On each side of a pump head a sprung jaw inside the wall holds the tube down. This is the outside piece that a finger pushes up to lift the jaw. Heights are above the pump axis with the jaw on its lower stop; depths are outward from the jaw's outer face.

- Jaw: two 2 mm barbed pins stand out of it by 2 mm, at heights 4.5 and 9.5 mm. They join the two pieces through the wall.
- Wall: a window 4.4 mm wide, from height 2.45 to 21.05 mm, with round ends. These ends must stop the travel at 9.5 mm.
- Recess round the window: 11.6 mm wide, from height 1.1 to 32.4 mm, also round-ended. Its floor is at depth 2.2 mm, the head's side, which has draft, at about 3.2 mm.

The spring resists with up to 12 N. No grease is allowed here, and ethanol is wiped over it daily. We use 6,000 a year.

The piece must slide dry, stop in the window and hold two barbed pins. Acetal slides well without grease and is tough enough for barbs, and at 6,000 a year moulding suits so small a shape.

A stem 9 × 4 mm passes through the window. The window is 18.6 mm long, which leaves the 9.5 mm of travel and 0.1 mm to spare, with 0.2 mm of play at each side. The stem is 2.4 mm long, so the plate on it floats 0.2 mm above the recess floor instead of clamping the wall.

The plate is 21 × 11 mm with round ends and 1.8 mm thick. When down, it covers the whole window. It clears the recess at both ends of the travel, so only the stem meets a stop.

Two 2 mm holes, 5 mm apart and 2.3 mm deep, take the pins and keep the slider from turning on the jaw.

A finger lug 6 mm wide rises 3.5 mm from the plate. It is cored from behind, since plate and lug together would be 5.3 mm thick and would sink. The core follows both sides of the lug and leaves 1.8 mm of wall at its sides and ends. The lug starts at height 12.5 mm, clear of the stem, which ends at 11.5 mm. If it reached down over the stem, stem, plate and lug together would be about 6 mm thick. Between the pin holes stem and plate alone are still 4.2 mm thick, so the plate may sink slightly there, which spoils no fit.

Both sides of the lug rise at 45° to the ridge at height 16 mm. The lower side is the one that the finger pushes up. At a friction of 0.3 the finger must press inward with 6.5 N to lift against 12 N; on a slope of only 16° it would need 18.5 N, and would tend to slip off.

The model, in FreeCAD:

```python
"""Slider. y is the height above the pump axis with the jaw on its lower stop, z the depth outward from the jaw's outer face.

RECESS_X and JAW_X are measured from the middle of the head.
"""

import FreeCAD as App
import Part
from FreeCAD import Vector

PLAY = 0.2
SLIDER_W = 11
SLIDER_L = 21
SLIDER_T = 1.8
SLIDER_Y = 12
RECESS_X = 44.8
LUG_W = 6
LUG_H = 3.5
STEM_W, STEM_L, STEM_Y, PIN_D, PIN_GRIP, PINS = 4, 9, 7, 2, 2, [(0, 4.5), (0, 9.5)]
JAW_X = 42.6


def rounds(places, d, z0, z1):
    """Plain holes, or pins, from z0 to z1."""
    return [Part.makeCylinder(d / 2, z1 - z0, Vector(x, y, z0)) for x, y in places]


def obround(x, y, length, width, z0, z1):
    r = width / 2
    s = length / 2 - r
    a, b = Vector(x + r, y - s, z0), Vector(x + r, y + s, z0)
    c, d = Vector(x - r, y + s, z0), Vector(x - r, y - s, z0)
    outline = Part.Wire([
        Part.makeLine(a, b),
        Part.Arc(b, Vector(x, y + s + r, z0), c).toShape(),
        Part.makeLine(c, d),
        Part.Arc(d, Vector(x, y - s - r, z0), a).toShape(),
    ])
    return Part.Face(outline).extrude(Vector(0, 0, z1 - z0))


under = RECESS_X + PLAY - JAW_X
top = under + SLIDER_T

slider = obround(0, SLIDER_Y, SLIDER_L, SLIDER_W, under, top)
slider = slider.makeFillet(0.6, [e for e in slider.Edges if e.CenterOfMass.z > top - 0.01])

# the finger lug, steep on its lower side too, where the finger pushes
profile = [(0.5, 0), (7.5, 0), (4, LUG_H), (0.5, 0)]
lug = Part.Face(Part.makePolygon([Vector(-LUG_W / 2, SLIDER_Y + y, top + z) for y, z in profile]))
slider = slider.fuse(lug.extrude(Vector(LUG_W, 0, 0)))

# cored under the lug, with walls as thick as the plate
deep = SLIDER_T + LUG_H - SLIDER_T * 2 ** 0.5
profile = [(4 - deep, 0), (4 + deep, 0), (4, deep), (4 - deep, 0)]
core = Part.Face(Part.makePolygon([Vector(SLIDER_T - LUG_W / 2, SLIDER_Y + y, under + z) for y, z in profile]))
slider = slider.cut(core.extrude(Vector(LUG_W - 2 * SLIDER_T, 0, 0)))

slider = slider.fuse(obround(0, STEM_Y, STEM_L, STEM_W, 0, under))
slider = slider.cut(rounds(PINS, PIN_D, 0, PIN_GRIP + 0.3))

result = slider.removeSplitter()
Part.show(result)
```
